A patrol robot's frame has one low rail on each side, running fore and aft; 300 are needed a year. Measured from the rail's front end, 25 mm square steel cross tubes meet its inner side at 12.5 and 322.5 mm, 25 mm square posts stand on it at 62.5 and 322.5, and a 6 mm steel motor plate stands on it from 75 to 310 and brings in up to 1,050 N of wheel load at 130; a jack pad 22 mm long sits beneath at 13. A removable 1.5 mm floor panel closes the frame from below with M5 screws at 45, 170 and 290, and is taken off for battery changes in a robot that works in rain and road spray.

The rail has to join square steel members on two faces and take a floor that comes off again. A 25 × 25 × 2 tube in S235 matches the cross tubes and posts, so every joint with them is a plain square cut and a fillet weld. It is sawn to 335 mm, which brings both ends flush with the cross tubes.

If the rail alone carried the wheel load between its posts, it would see 1,050 × 67.5 × 192.5 / 260 = 52 N m. Over a section modulus of about 1,230 mm³ that is 43 MPa, far below yield, and the motor plate helps.

A 2 mm wall holds only two and a half turns of an M5 thread, too few for screws that are undone at each battery change. So the underside has three 7 mm holes for blind rivet nuts. They go through one wall only. The rail is powder coated together with the welded frame.

Open ends would let spray in where the powder doesn't reach, and it would rust the 2 mm wall from inside. So each end has a steel cap, 20 mm square and 2 mm thick, set in flush, welded all round and ground level before coating. In the 21 mm bore that leaves a gap of 0.5 mm all round, which the weld fills. The three 7 mm holes let the air out meanwhile; the rivet nuts and their screws fill them afterwards.

The part in build123d (millimetres):

```python
"""Low rail. z runs aft from its front end; its underside faces -y."""

from functools import cache
from build123d import *

Y = Vector(0, 1, 0)
Z = Vector(0, 0, 1)
SIDES = (-1, 1)
DOWN = (Align.CENTER, Align.CENTER, Align.MAX)
RIVET_HOLE = {4: 6, 5: 7}
SHEET = 1.5
BODY_X = 200
TOP_Z = 420
SIDE_SHIM = (22, 48, 2.5)
TUBE, TUBE_WALL, TUBE_R = 25, 2, 3
CAP_T = 2  # thickness of the caps, which are 20 square
FRAME_X = BODY_X - SHEET - SIDE_SHIM[2]
FLOOR_Z, REAR_Z, FRAME_TOP = 108, 224, TOP_Z - SHEET
LOW_Y, TOP_Y = (-130, 205), (-80, 495)
CROSS_LONG, CROSS_HOLE_X = 2 * (FRAME_X - TUBE), 150
POST_LONG = FRAME_TOP - FLOOR_Z - 2 * TUBE
REAR_RAIL_LONG = TOP_Y[1] - TUBE - LOW_Y[1]
FLOOR_SCREW_Y, TOP_SCREW_Y, SIDE_SCREW_Z = (-85, 40, 160), (200, 440), (233, 249, 265)


def spot(x, y, z, out=Z, across=None):
    """A place whose own z points out of the face that it lies on."""
    return Plane((x, y, z), x_dir=across, z_dir=out).location


def holes(places, d, depth):
    with Locations(*places):
        Cylinder(d / 2, depth, align=DOWN, mode=Mode.SUBTRACT)


TUBE_HOLES = {  # for rivet nuts or as vents, in one wall of a tube that lies along its own z
    "low rail": [spot(0, -TUBE / 2, y - LOW_Y[0], -Y) for y in FLOOR_SCREW_Y],
    "top rail": [spot(0, -TUBE / 2, y - TOP_Y[0], -Y) for y in TOP_SCREW_Y],
    "cross tube": [spot(0, -TUBE / 2, CROSS_LONG / 2 + side * CROSS_HOLE_X, -Y) for side in SIDES],
    "rear post": [spot(0, -TUBE / 2, z - REAR_Z, -Y) for z in SIDE_SCREW_Z],
    "post": [spot(0, -TUBE / 2, POST_LONG / 2, -Y)],
    "rear rail": [spot(0, -TUBE / 2, REAR_RAIL_LONG / 4, -Y)],
}


def square_tube(long, places, d):
    with BuildPart() as tube:
        with BuildSketch():
            RectangleRounded(TUBE, TUBE, TUBE_R)
            RectangleRounded(TUBE - 2 * TUBE_WALL, TUBE - 2 * TUBE_WALL, TUBE_R - TUBE_WALL, mode=Mode.SUBTRACT)
        extrude(amount=long)
        holes(places, d, TUBE_WALL)
    return tube.part


@cache
def make_low_rail():
    """A cap shuts each end against spray; it is drawn in one with its weld, which reaches into the tube's wall."""
    long = LOW_Y[1] - LOW_Y[0]
    tube = square_tube(long, TUBE_HOLES["low rail"], RIVET_HOLE[5])
    with BuildPart() as rail:
        add(tube)
        with BuildSketch(Plane.XY, Plane.XY.offset(long - CAP_T)):
            RectangleRounded(TUBE - TUBE_WALL, TUBE - TUBE_WALL, TUBE_R - TUBE_WALL / 2)
        extrude(amount=CAP_T)
    return rail.part


result = make_low_rail()
```
